Ahead of the iron in a grooving plane, this runner rides on the wood still to be cut and sets the shaving's thickness. All positions are from the plane's toe and the running surface.

1. It sinks, pass by pass, into a groove 5.3 mm wide and 9.7 mm deep.
2. The cutting edge is 87.8 mm from the toe.
3. The wedge's breast starts 86.5 mm from the toe and leans back at 65.5°. The wedge must not touch the runner.
4. The flat wooden seat lies 1.5 mm off the groove's centre plane, under a ledge 25 mm up.
5. Two 5.5 × 25 mm countersunk screws, heads 11 mm, sit 16 mm up, at 13 and 58 mm.
6. Shavings leave sideways from a recess in the wood, 9.5 to 20.5 mm up and reaching forward to 76 mm.
7. It carries 200 N of hand load, even at the mouth.
8. Yearly need: 400.

The runner is 3 mm mild steel, which leaves 1.15 mm free on each side of the groove. It is laser cut and countersunk, and its running edge is ground.

A rounded cut-out matches the recess in the wood and runs on down to 3 mm above the running edge, so a shaving can curl and fall out sideways. Below it a lip reaches back to the mouth, about 1.5 mm from the cutting edge. The lip is 3 mm high where it is thinnest and thickens along a 7 mm radius. With 200 N on its tip, the worst section is 3.3 mm high and 5.3 mm from the load: 200 × 5.3 / (3 × 3.3² / 6) = 195 MPa, under the steel's 235 MPa yield.

The rear end follows the breast but stands 0.2 mm ahead of it, so the wedge bears on wood alone. The top edge bears on the ledge, and the lower toe corner has a 1.5 mm radius.

CAD program (CadQuery, mm):

```python
"""Front skate. x runs from the plane's heel to its toe at LENGTH, y up from 10.5 mm below the running edge, z out from the wooden seat."""

from math import radians, tan
import cadquery as cq

LENGTH = 242
SOLE_Y = 10.5
LEDGE_Y = 35.5
BREAST = 65.5
GROOVE_BED_X, GROOVE_MOUTH = 145.5, 10  # at the sole
CURL_X, CURL_Y, CURL_TOP_R, CURL_LOW_R = 166, 31, 10.5, 7  # the shaving curls here
SKATE_T = 3
SKATE_R = 1.5
SKATE_GAP = 0.2
HEAD_D = 11
HOLE_D = 7
SCREW_Y = 26.5
SCREW_X = 13
FRONT_SCREWS = [184, LENGTH - SCREW_X]


def breast(y):
    return GROOVE_BED_X + GROOVE_MOUTH - (y - SOLE_Y) / tan(radians(BREAST))


def curl():
    """The rounded cut-out ahead of the grooving iron, in the front skate and the wood behind it."""
    waist_y = CURL_Y - CURL_TOP_R
    low, top = (GROOVE_BED_X, waist_y - CURL_LOW_R), (GROOVE_BED_X - GROOVE_MOUTH, CURL_Y)
    return (
        cq.Workplane("XY")
        .moveTo(*top)
        .lineTo(*low)
        .lineTo(CURL_X - CURL_LOW_R, low[1])
        .tangentArcPoint((CURL_X, waist_y), relative=False)
        .tangentArcPoint((CURL_X - CURL_TOP_R, CURL_Y), relative=False)
        .close()
        .extrude(SKATE_T)
    )


skate = (
    cq.Workplane("XY")
    .polyline([
        (breast(SOLE_Y) + SKATE_GAP, SOLE_Y),
        (LENGTH, SOLE_Y),
        (LENGTH, LEDGE_Y),
        (breast(LEDGE_Y) + SKATE_GAP, LEDGE_Y),
    ])
    .close()
    .extrude(SKATE_T)
    .edges("|Z").edges(">X").edges("<Y")
    .fillet(SKATE_R)
    .cut(curl())
)

result = (
    skate.faces(">Z")
    .workplane(origin=(0, 0, 0))
    .pushPoints([(x, SCREW_Y) for x in FRONT_SCREWS])
    .cskHole(HOLE_D, HEAD_D, 90)
)
```
